The front weight of a mower rests on two caster stems, and this piece passes it from the stem to the chassis. The stem is a hardened 10 mm rod that turns freely in a polymer bush. Measure down from the underside of the bush's flange, which is 20 mm across with a 10.1 mm bore. The rod is straight for 10 mm, then bends away at 15 mm radius.

The piece turns with the rod and rubs on the flange. On a steep descent with a jolt it carries about 160 N upward. When the mower is lifted, it must drop 10 mm with the rod. It has to go on after the rod is bent, from the straight end, and come off for service. It sits in wet grass. Yearly need: 2,000.

A plain collar with one M4 set screw goes on and comes off from the top of the rod. It is 10 mm high and fills the straight length. If the screw slips, the collar meets the bend and jams there, since its 10.1 mm bore can't follow a 15 mm radius. The slip load is still to be tested.

The outside is 20 mm, which gives a wall of 4.95 mm for a 5 mm screw. The top millimetre is turned down to 13.6 mm, so the collar rubs at a small radius and the caster turns easily. That ring has 52 mm² and presses on the bush with 160 / 52 = 3 MPa.

Stainless 303 turns freely from bar and doesn't rust on the rubbing face.

CAD program (CadQuery, mm):

```python
"""Stem collar. The origin is on the rod's axis at the collar's lower end, 10 mm below the underside of the bush's flange; z points up."""

import cadquery as cq

STEM_D = 10

COLLAR_OUT = [(9.5, 0), (10, 0.5), (10, 9), (6.8, 9), (6.8, 10)]


def bar(outside, bore):
    """Revolves an outside profile round a plain bore with chamfered mouths."""
    (_, low), (_, high), r = outside[0], outside[-1], bore / 2
    inside = [(r + 0.4, high), (r, high - 0.4), (r, low + 0.4), (r + 0.4, low)]
    return cq.Workplane("XZ").polyline([*outside, *inside]).close().revolve(360, (0, 0, 0), (0, 1, 0))


def make_stem_collar():
    collar = bar(COLLAR_OUT, STEM_D + 0.1)
    return collar.cut(cq.Workplane("YZ", origin=(0, 0, 4.5)).circle(4 / 2).extrude(11))


result = make_stem_collar()
```
